Air in a robot vacuum's dust bin must pass through the filter and not round it. The filter's face, 144 mm long and 41.6 mm high, stands 1.4 mm from a seat 4 mm wide along the bottom and both ends; along the top, the bin lid's own gasket closes the gap. The fan's suction, 2,500 Pa at most, pulls the filter toward the seat. The seal is glued to the filter's face, and users lift the two out together to wash them. The annual need is 1,000,000.

Only three sides need sealing, so this is a U-shaped frame, 144 × 41.6 mm and open at the top. Its band is 4 mm wide like the seat, so it takes nothing from the filter's window.

The foam is 2 mm thick when free and 1.4 mm when fitted. That 30% squeeze takes up unevenness in two moulded faces without making the filter hard to push in. Suction helps: over a window of about 136 × 38 mm it adds up to 2,500 × 0.0052 = 13 N toward the seat. That much comes only with a clogged filter; a clean one bears only part of the suction, so the squeeze has to seal without it. The frame is die cut from sheet in one piece, because joints at the corners would leak. The inner corners have a 1 mm radius, so the narrow band is less likely to tear there.

The part in CadQuery (millimetres):

```python
"""Filter seal. Open at the top, where the lid's gasket seals."""

import cadquery as cq

RECESS_TOP = 30.5
BIN_RIM = 74
BIN_WALL = 1.9
BIN_FLOOR = RECESS_TOP + BIN_WALL
FILTER_LENGTH = 144
SEAL_FREE = 2
SEAL_WIDTH = 4

height = BIN_RIM - BIN_FLOOR

opening = (
    cq.Workplane("XY", origin=(0, SEAL_WIDTH, 0))
    .box(FILTER_LENGTH - 2 * SEAL_WIDTH, 2 * height - SEAL_WIDTH, SEAL_FREE, centered=(True, False, False))
    .edges("|Z")
    .fillet(1)
)
seal = (
    cq.Workplane("XY")
    .box(FILTER_LENGTH, height, SEAL_FREE, centered=(True, False, False))
    .cut(opening)
)

result = seal
```
